An incubator's aluminium spill tray has foam seals along its front and sides, 8 mm high and squeezed to 5.5 mm by the shut hood, and needs a higher wall round its rear, so that an overfull tray spills outside the case and never on to the electrics behind. Heights are from the tray's rim, depths from the back of the chamber's rear wall, widths from the middle: the rim is 227 mm out as far as 10.5 mm behind, then 148 mm out as far as 66 mm behind, under an air duct 270 mm wide and 55 mm deep; steel liners inside the new wall reach 219.5 mm out and 3 mm behind. A rubber block outside each front end spans from 86 to 49.5 mm ahead and must be overlapped, an M4 earth stud for the tray needs a place, and the wall meets water, detergent, 70% ethanol and 80 °C; 1,500 a year.

Every joint in this wall could leak, so I bend it from a single strip with six folds. Only its foot is then left to weld. It is 1.5 mm 5052-H32, which welds to the aluminium tray and takes tight bends. It is laser-cut, bent on the brake and powder-coated together with the tray.

The strip stands 19 mm above the rim, 11 mm more than the seals when the hood is open, so the water then leaves over the seals first. Under the shut hood it can't: the hood presses on the foam with about 4 kPa, and 19 mm of water pushes with only 0.19 kPa, so an overfull tray would spill inside the case. I therefore ask the seals' designer for a 20 mm gap in each side seal, as an overflow at the rim's own level, 19 mm below the top of the strip; with the hood shut, this wall depends on both gaps. Each starts 40 mm ahead of the rubber block. The case side's folded top edge, which carries the water outside from under the rim, ends 9 mm ahead of the block, so a gap right at the block would drain partly into the case.

Its outer faces run 222.5 mm from the middle, then 5.5 mm behind the chamber wall, and step back round the duct to 61 mm. This clears the liners by 1.5 mm at the sides and 1 mm behind. At least 4.5 mm of rim is left outside for the weld.

The front ends start 69.5 mm ahead of the chamber wall's back, which gives each rubber block 20 mm of overlap. The earth stud's 4 mm hole starts 8.5 mm up, only 0.5 mm above the open seals, but the pressed-in stud fills it.

The part in build123d (millimetres):

```python
"""Upstand, in the incubator's axes: z is up from the bench, with the tray's rim at 103.5; y runs to the rear, with the back of the chamber's rear wall at 537.5; x = 0 is the middle."""

from math import copysign, cos, radians, sin, tan
from build123d import *

UP, DOWN, FRONT, REAR, LEFT, RIGHT = (0, 0, 1), (0, 0, -1), (0, -1, 0), (0, 1, 0), (-1, 0, 0), (1, 0, 0)
HANDS = (-1, 1)
UNDER = (Align.CENTER, Align.CENTER, Align.MAX)
CLINCH = {3: (4.2, 6.3, 1.5), 4: (5.4, 7.9, 2), 5: (6.4, 8.7, 2), 6: (8.7, 11, 4)}  # self-clinching nuts: shank, body, height
SHEET, BRACKET, PLATE, ARM = 1.5, 2, 3, 4
FLOOR = 18
SILL = 102
CREST_Y, CREST_Z, TOWER_DEEP, LEAN, ROOF_SLOPE = 507, 429, 100, 7.5, 14
BACK_Y = 649.5
LEG_X = 174
PAN_Z = FLOOR + SHEET
PAN_TOP, PORT_Y = PAN_Z + PLATE, BACK_Y - SHEET
FOOT_X = 168
FOOT_Y = (130, 620)
RIM = SILL + SHEET  # the tray's rim, on which the seals stand
WALL_Y = 536
LINER_X = 216.5
WALL_BACK = WALL_Y + SHEET
BOX_HEEL = 337
DUCT_HALF = 135
DUCT_DEEP = 55
EAR = 22
DUCT_Y = WALL_BACK + DUCT_DEEP / 2
FAN_DEEP = 25
FAN_HOLES = 50
FAN_X = 70
FAN_Z = 370
HEATER_Z = 258
CUT_OUT_HOLES = 30
SHIELD_Y = WALL_BACK + 5
UPSTAND_X = 222.5
UPSTAND_Y = WALL_BACK + 5.5
UPSTAND_FRONT = 468
UPSTAND_HIGH = 19
TONGUE_X, TONGUE_Y = DUCT_HALF + 8, WALL_BACK + DUCT_DEEP + 6  # the tray reaches under the duct
TABLE = 330
TABLE_Y = 283
TABLE_TOP = 154
CLAMP_HOLES = 180
THROW = 10
SHAFTS = [(0, 233), (-105, 365), (105, 365)]  # the driven one, then the idlers
MOTOR = (-150, SHAFTS[0][1])
HOOD_IN = 219.5
PIVOT_Y = 490
PIVOT_Z = 418
BAR_HIGH = 21
BAR_TOP = 430
BAR_SCREW_X = 183
ARM_INSET = 17
BALL_Z = (150, 347)
STAY_X = 157
STAY_Y = 22
RELAY_AT, SAFETY_AT, SAFETY_HOLES, INLET_AT = (60, 605, PAN_TOP), (110, 600, PAN_TOP), 60, (150, PORT_Y, 55)
EARTH_X = (182, 166, 150)
EARTH_Y = 572


def at(point, way=UP, x=None):
    """A place whose z axis points along way."""
    return Plane(point, x_dir=x, z_dir=way).location


def tower_y(z):
    return CREST_Y - (CREST_Z - z) * tan(radians(LEAN))


def roof_z(y):
    return CREST_Z - (y - CREST_Y) * tan(radians(ROOF_SLOPE))


def square_of(centre, wide, deep):
    return [(centre[0] + i * wide / 2, centre[1] + j * deep / 2) for i in HANDS for j in HANDS]


def both(half):
    """A symmetric outline from its right half."""
    return [*half, *((-x, y) for x, y in reversed(half))]


def strut_ends(angle=0):
    """Both balls of a gas spring, in the plane x = 0, with the hood lifted by angle."""
    low, high = (Vector(0, tower_y(BALL_Z[1]) - ARM_INSET, z) for z in BALL_Z)
    pivot = Vector(0, PIVOT_Y, PIVOT_Z)
    return low, pivot + (high - pivot).rotate(Axis.X, -angle)


ROOF = Plane((0, CREST_Y, CREST_Z), RIGHT, (0, sin(radians(ROOF_SLOPE)), cos(radians(ROOF_SLOPE))))
TAIL = Vector(0, cos(radians(LEAN)), -sin(radians(LEAN)))
STRUT_LOW, STRUT_HIGH = strut_ends()
TABLE_PLACE = Pos(THROW, TABLE_Y, TABLE_TOP)
FEET = [at((s * FOOT_X, y, PAN_Z)) for s in HANDS for y in FOOT_Y]
FOOT_SCREWS = [foot * Pos(0, 0, -7) * Rot(180, 0, 0) for foot in FEET]
SIDE_SCREWS = [at((s * 213, y, FLOOR), DOWN) for s in HANDS for y in (150, 340, 535)]
STAY_SCREWS = [at((s * STAY_X, STAY_Y + dy, PAN_Z), DOWN) for s in HANDS for dy in (18, 36)]
MOUNT_SCREWS = [at((*p, PAN_TOP + BRACKET)) for p in square_of(MOTOR, 34, 104)]
RELAY_SCREWS = [at((RELAY_AT[0], RELAY_AT[1] + s * 24, PAN_TOP + 3)) for s in HANDS]
SAFETY_SCREWS = [at((SAFETY_AT[0], SAFETY_AT[1] + s * SAFETY_HOLES / 2, PAN_TOP + 3)) for s in HANDS]
HOLDER_SCREWS = [TABLE_PLACE * Rot(0, 0, 90 * k) * at((TABLE / 2, s * CLAMP_HOLES / 2, -12), RIGHT) for k in range(4) for s in HANDS]  # M4; they come with a vessel holder
TRAY_SCREWS = [at((s * 210, y, RIM)) for s in HANDS for y in (135, 425)]
WALL_SCREWS = [at((s * 203, WALL_Y, z), FRONT) for s in HANDS for z in (155, 374)]
DUCT_SCREWS = [at((s * 146, WALL_Y, z), FRONT) for s in HANDS for z in (144, 254)]
BOX_SCREWS = [at((s * 146, WALL_Y - SHEET, z), FRONT) for s in HANDS for z in (346, 394)]
BOX_FLOOR_SCREWS = [at((s * 15, WALL_Y - SHEET, BOX_HEEL + 13), FRONT) for s in HANDS]
FANS = [at((s * FAN_X, WALL_BACK, FAN_Z), REAR, LEFT) for s in HANDS]
FAN_SCREWS = [fan * Pos(*p, FAN_DEEP) for fan in FANS for p in square_of((0, 0), FAN_HOLES, FAN_HOLES)]
HEATER, CUT_OUT = (at((DUCT_HALF, y, z), RIGHT, UP) for y, z in ((DUCT_Y, HEATER_Z), (DUCT_Y + 10, FAN_Z)))  # the cut-out's cap stands in the air from the chamber
CUT_OUT_SCREWS = [CUT_OUT * Pos(s * CUT_OUT_HOLES / 2, 0, 0.6) for s in HANDS]
SHIELD_SCREWS = [at((s * DUCT_HALF, SHIELD_Y + 9, HEATER_Z + dz), (s, 0, 0)) for s in HANDS for dz in (-15, 15)]
EARTHED = [*(("Pan-1", at((x, EARTH_Y, PAN_Z)), PLATE) for x in EARTH_X), ("Duct-1", at((DUCT_HALF + EAR / 2, WALL_BACK, 188), REAR), SHEET),
           ("Upstand-1", at((100, TONGUE_Y - SHEET, RIM + UPSTAND_HIGH / 2 + 1), REAR), SHEET), ("Rear cover-1", at((165, BACK_Y, 345), FRONT), SHEET)]
EARTH_LUGS = [stud * Pos(0, 0, t) for _, stud, t in EARTHED]
ROOF_SCREWS = [ROOF.location * Pos(s * 220, y) for s in HANDS for y in (25, 80)]
EAVES_SCREWS = [at((s * 120, BACK_Y, roof_z(BACK_Y) - 12), REAR) for s in HANDS]
BACK_SCREWS = [at(Vector(s * 211, tower_y(z) + TOWER_DEEP, z) + TAIL * SHEET, TAIL) for s in HANDS for z in (60, 220, 380)]
LEG_SCREWS = [at((s * (LEG_X + 9), BACK_Y, INLET_AT[2]), REAR) for s in HANDS]
BAR_SCREWS = [at((x, PIVOT_Y + 3, BAR_TOP)) for x in (-BAR_SCREW_X, BAR_SCREW_X, 0)]  # outer two clear of the pins
LOW_STUDS, HIGH_STUDS = ([at(ball + (s * x, 0, 0), (-s, 0, 0)) for s in HANDS] for ball, x in ((STRUT_LOW, LINER_X), (STRUT_HIGH, HOOD_IN - ARM)))
SIDES, LINERS, STAYS = ("Left side-1", "Right side-1"), ("Left liner-1", "Right liner-1"), ("Console stay-1", "Console stay-2")
CLINCHED = [
    (3, SIDES, TRAY_SCREWS + ROOF_SCREWS + BACK_SCREWS, 2 * SHEET), (3, ["Roof-1"], EAVES_SCREWS, 2 * SHEET), (3, ["Heat shield-1"], SHIELD_SCREWS, 2 * SHEET),
    (3, ["Inner wall-1"], FAN_SCREWS, FAN_DEEP + SHEET), (3, ["Inner wall-1"], BOX_FLOOR_SCREWS, 2 * SHEET),
    (3, ["Duct-1"], DUCT_SCREWS, 2 * SHEET), (3, ["Duct-1"], BOX_SCREWS, 3 * SHEET), (3, ["Duct-1"], CUT_OUT_SCREWS, 0.6 + SHEET),
    (4, ["Table-1"], HOLDER_SCREWS, PLATE), (4, STAYS, STAY_SCREWS, 2 * PLATE), (4, ["Roof-1"], BAR_SCREWS[2:], BAR_HIGH + SHEET),
    (4, ["Pan-1"], SIDE_SCREWS, SHEET + PLATE), (4, ["Pan-1"], MOUNT_SCREWS, BRACKET + PLATE), (4, ["Pan-1"], RELAY_SCREWS + SAFETY_SCREWS, 3 + PLATE), (5, ["Pan-1"], FOOT_SCREWS, 7 + PLATE),
    (4, LINERS, WALL_SCREWS, SHEET + PLATE), (4, LINERS, BAR_SCREWS[:2], BAR_HIGH + SHEET + PLATE), (6, LINERS, LOW_STUDS, PLATE),
    (4, ["Pan-1"], LEG_SCREWS, SHEET + PLATE),
]
NUTS = {d: [(sheets[-(screw.position.X > 0)], screw * Pos(0, 0, -t) * Rot(180, 0, 0)) for size, sheets, places, t in CLINCHED if size == d for screw in places] for d in CLINCH}


def holes(places, d, depth=12, sink=None, point=False):
    """Holes from each place inward, countersunk if sink is given."""
    with BuildPart(mode=Mode.PRIVATE) as drill:
        Cylinder(d / 2, depth, align=UNDER)
        if sink:
            Cone(0, sink / 2, sink / 2, align=UNDER)
        if point:
            with Locations((0, 0, -depth)):
                Cone(0, d / 2, 0.3 * d, align=UNDER)
    add([place * drill.part for place in places], mode=Mode.SUBTRACT)


def clinch_holes(sheet, own=Pos()):
    for d, nuts in NUTS.items():
        if places := [own * place for name, place in nuts if name == sheet]:
            holes(places, CLINCH[d][0], PLATE)
    if lugs := [own * lug for lug, (name, *_) in zip(EARTH_LUGS, EARTHED) if name == sheet]:
        holes(lugs, 4, PLATE)


def plate(plane, outline, t):
    with BuildPart() as sheet:
        with BuildSketch(plane):
            Polygon(*outline, align=None)
        extrude(amount=t, dir=plane.z_dir)
    return sheet.part


def flange(plane, a, b, t, *legs, wider=0):
    """Folds the edge a-b of a sheet that lies on plane, to the left of a-b, with an inside radius of t and a relief
    at each end. Each leg is (angle, length), measured between the sharp corners of the face on plane."""
    a, b = (plane.from_local_coords(p) for p in (a, b))
    along, long = (b - a).normalized(), (b - a).length
    backs = [t * (2 if angle > 0 else 1) * tan(radians(abs(angle) / 2)) for angle, _ in legs] + [0]
    edge = Plane((a + b) / 2 + plane.z_dir * t / 2, along, along.cross(plane.z_dir)).offset(-backs[0])
    extrude(Face.make_rect(long + 6 * t, t, edge), backs[0] + t, edge.z_dir, mode=Mode.SUBTRACT)
    for k, (angle, leg) in enumerate(legs):
        centre = Pos(0, copysign(1.5 * t, angle))
        revolve(Face.make_rect(long, t, edge), Axis((edge.location * centre).position, along * -copysign(1, angle)), abs(angle))
        edge = Plane(edge.location * centre * Rot(-angle, 0, 0) * centre.inverse())
        flat = leg - backs[k] - backs[k + 1]
        extrude(Face.make_rect(long + 2 * wider, t, edge), flat, edge.z_dir)
        edge = edge.offset(flat)


plane, top = Plane((0, TONGUE_Y, 0), RIGHT, FRONT), RIM + UPSTAND_HIGH
legs = [(90, TONGUE_Y - UPSTAND_Y), (-90, UPSTAND_X - TONGUE_X), (90, UPSTAND_Y - UPSTAND_FRONT)]
with BuildPart() as upstand:
    add(plate(plane, both([(TONGUE_X, RIM), (TONGUE_X, top)]), SHEET))
    flange(plane, (TONGUE_X, RIM), (TONGUE_X, top), SHEET, *legs)
    flange(plane, (-TONGUE_X, top), (-TONGUE_X, RIM), SHEET, *legs)
    clinch_holes("Upstand-1")

result = upstand.part
```
